The pump of a manual parts washer draws through a sieve in a vertical plate, in a bath of alkaline degreaser with grit. We need the cover that holds a foam pad over this sieve. The user must take it off upward for rinsing, with one hand and no tool. From the sieve's centre, in mm:

- Sieve: 7 x 6 holes of 6 mm, pitch 11, the seven across.
- Pad: 87.2 x 71.2 x 10, corners R5.6, to be squeezed to about 8.
- Four hooks on the plate, two a side, 14 high, at 22 above and below: 102.8 apart between posts, 94.8 between tips, 2.8 clear under them.
- A stop 43 below, and a slot 9.2 wide and 4.8 high centred 68 above, through the 2.4 mm plate.
- Liquid level: about 77 above.

At least 8 L/min must pass. Yearly need: 3,000.

Removal by one hand led to a cover that slides down behind the hooks onto the stop and is locked by a snap arm. PP suits it: it withstands the degreaser and bends repeatedly. It is also lighter than the bath, so the cover would float up. A barb on the arm, square on its upper side, catches in the slot and prevents that.

The barb is 1.2 mm high, its tip 27 mm from the arm's root. Lifting it strains the 2.4 mm arm by at most 1.5 x 2.4 x 1.2 / 27² = 0.6%. The grip at the arm's end, about 76 above the sieve's centre, lies at the liquid's surface. Fingers dip into the degreaser there, so the user must wear alkali-resistant gloves to take the cover off.

The brim reaches 3.6 mm under each hook. The pocket is 8 mm deep, so the squeezed pad presses the brim against the hooks.

Injection moulding forms arm, barb and sieve in one shot. The 42 holes repeat the plate's pattern: 1,190 mm², or 0.11 m/s at 8 L/min.

The part in CadQuery (millimetres):

```python
"""Filter cover."""

import cadquery as cq

WALL = 2.4
DRAFT = 1
EDGE_R = 4
FILTER_L = 92
FILTER_W = 76
FILTER_R = 8
FILTER_BRIM = 5
PAD_POCKET = 8
CLIP_L, CLIP_W, CLIP_GRIP, BARB_AT, BARB = 35, 16, 8, 68, (8, 4, 1.2)
SIEVE_HOLE, SIEVE_PITCH, SIEVE = 6, 11, (7, 6)


def tub(length, width, height, r, inset=0):
    """The drafted outside of a moulding with its rim on z = 0, or its inside if inset is the wall."""
    outline = cq.Sketch().rect(length - 2 * inset, width - 2 * inset).vertices().fillet(r - inset)
    return (
        cq.Workplane("XY")
        .placeSketch(outline)
        .extrude(height - inset, taper=DRAFT)
        .faces(">Z")
        .edges()
        .fillet(EDGE_R - inset)
    )


FILTER_SIZE = (FILTER_L, FILTER_W, PAD_POCKET + WALL, FILTER_R)

top, (width, length, height) = FILTER_W / 2 + FILTER_BRIM + CLIP_L, BARB

brim = (
    cq.Workplane("XY")
    .box(FILTER_L + 2 * FILTER_BRIM, FILTER_W + 2 * FILTER_BRIM, WALL, centered=(True, True, False))
    .edges("|Z")
    .fillet(FILTER_R)
)

# snap arm
arm = cq.Workplane("XY").box(CLIP_W, top, WALL, centered=(True, False, False))

# grip, to lift the arm by
grip = (
    cq.Workplane("XY", origin=(0, top - WALL, WALL))
    .rect(CLIP_W - WALL, 0.75 * WALL)
    .extrude(CLIP_GRIP, taper=DRAFT)
)

# barb: a ramp below, square above
barb = (
    cq.Workplane("YZ")
    .polyline([(BARB_AT - length / 2, 0), (BARB_AT + length / 2, -height), (BARB_AT + length / 2, 0)])
    .close()
    .extrude(width / 2, both=True)
)

cover = (
    brim.union(arm)
    .union(grip)
    .union(barb)
    .union(tub(*FILTER_SIZE))
    .cut(tub(*FILTER_SIZE, WALL))
    .copyWorkplane(cq.Workplane("XY", origin=(0, 0, PAD_POCKET + WALL)))
    .rarray(SIEVE_PITCH, SIEVE_PITCH, *SIEVE)
    .hole(SIEVE_HOLE)
)

result = cover
```
